A household robot has a round power button in its lid. This part frames the button and stops it from falling out upwards. Heights are from the underside of the lid.

- Lid: 2.5 mm thick, with a hole 28.2 mm across.
- Deck below the lid: a round seat 30.8 mm across and 1 mm deep, with a 27.4 mm hole through its floor.
- Button: 24.2 mm across, with a flange 26.6 mm across whose top lies at -1.4 mm. It moves 0.25 mm down and must never bind.
- The lid goes on last and may hold the part down.
- It should look like bright metal and stand slightly above the lid, with no sharp edge under a finger.
- 20,000 a year.

The part needs a metal look but carries only a fingertip, so I mould it in ABS, which takes chrome plating well.

A flange 30.4 mm across and 0.9 mm thick lies in the deck's seat. It rests on 1.5 mm of floor all round, and the lid traps it from above, so it needs no screw or glue. Plating adds about 0.03 mm to each face, so a flange moulded 1 mm thick, as the seat is deep, would end up some 0.06 mm too thick and hold the lid off the deck. At 0.9 mm it is about 0.96 mm thick once plated, which leaves 0.04 mm under the lid. Above the flange the ring is 28 mm across, 0.1 mm clear of the lid's hole on each side.

The bore is 24.6 mm at its narrowest. That leaves 0.2 mm round the button before plating, yet stops the 26.6 mm flange, which has 0.4 mm of free height below. The bore opens slightly towards the bottom for draft.

The top stands 0.2 mm above the lid. Its outer edge is rounded to 0.5 mm, and its inner edge is bevelled towards the button.

The part in build123d (millimetres):

```python
"""Power ring. z is up from the ground under the robot; the underside of the lid is at z = DECK."""

import math
from build123d import *

DECK = 77.5
TOP = 80
POWER_D = 28
RING_W = 1.7


def outline(*corners):
    """A face through corners (x, y); a third number rounds that corner."""
    face = Face(Wire.make_polygon([(c[0], c[1], 0) for c in corners]))
    for x, y, radius in (c for c in corners if len(c) > 2 and c[2]):
        face = face.fillet_2d(radius, [min(face.vertices(), key=lambda v: math.dist((v.X, v.Y), (x, y)))])
    return face if face.normal_at().Z > 0 else -face


def turned(*profile, arc=(0, 360)):
    """The profile (r, z), revolved about z."""
    return Solid.revolve(Rot(0, 0, arc[0]) * (Plane.XZ * outline(*profile)), arc[1] - arc[0], Axis.Z)


d = POWER_D

r = d / 2
with BuildPart() as ring:
    # The flange ends 0.1 under the lid, as room for the plating
    add(turned((r - RING_W + 0.05, DECK - 1), (r + 1.2, DECK - 1), (r + 1.2, DECK - 0.1), (r, DECK - 0.1), (r, TOP + 0.2, 0.5), (r - RING_W + 0.6, TOP + 0.2), (r - RING_W, TOP - 0.5)))

result = ring.part
```
